Compressed air at 6 bar can cross a robot's tool coupler through small tubes that stand up from the tool plate; each also holds a rubber seal in place. This station brings its tools their air by hose and keeps the tubes spare, but they must be ready for that pressure. The plate has a hole reamed to 4 mm, 7 mm deep, which continues to a side port 11 mm below the face. The bought conical seal has a 4 mm bore and is 7.3 mm tall; it should be held at 6.5 mm. Opposite, the coupler's socket narrows to 5.3 mm beyond the seal and offers 8.5 mm of depth from the plate's face. The seal may be wetted by solvent, and 360 tubes are needed a year.

The tube has two jobs, leading air and keeping the seal down, and one turned piece does both. The shank is 4.03 mm, so it presses into the reamed hole with 0.03 mm of interference. It goes 6 mm deep, which stops it short of the side port.

Above the plate a 5 mm head begins at 6.5 mm and squeezes the 7.3 mm seal by 0.8 mm, so it seals at the plate without glue. The head ends at 8 mm, leaving 0.5 mm to the end of the socket and 0.15 mm around it; a 0.6 mm chamfer leads it in. A 2 mm bore leaves a wall of 1 mm, stiff enough to be pressed in. Stainless 303 cuts freely and resists the solvent. At 360 a year, all turning and drilling is done from the bar, and only the head's chamfer is left for afterwards.

The part in CadQuery (millimetres):

```python
"""Air spigot."""

import cadquery as cq

SPIGOT_D, SPIGOT_SEAL_H = 4.03, 6.5

result = (
    cq.Workplane("XY", origin=(0, 0, -6))
    .circle(SPIGOT_D / 2)
    .extrude(SPIGOT_SEAL_H + 6)
    .faces(">Z")
    .workplane()
    .circle(5 / 2)
    .extrude(8 - SPIGOT_SEAL_H)
    .faces("<Z")
    .edges()
    .chamfer(0.4)
    .faces(">Z")
    .edges()
    .chamfer(0.6)
    .faces(">Z")
    .workplane()
    .hole(2)
)
```
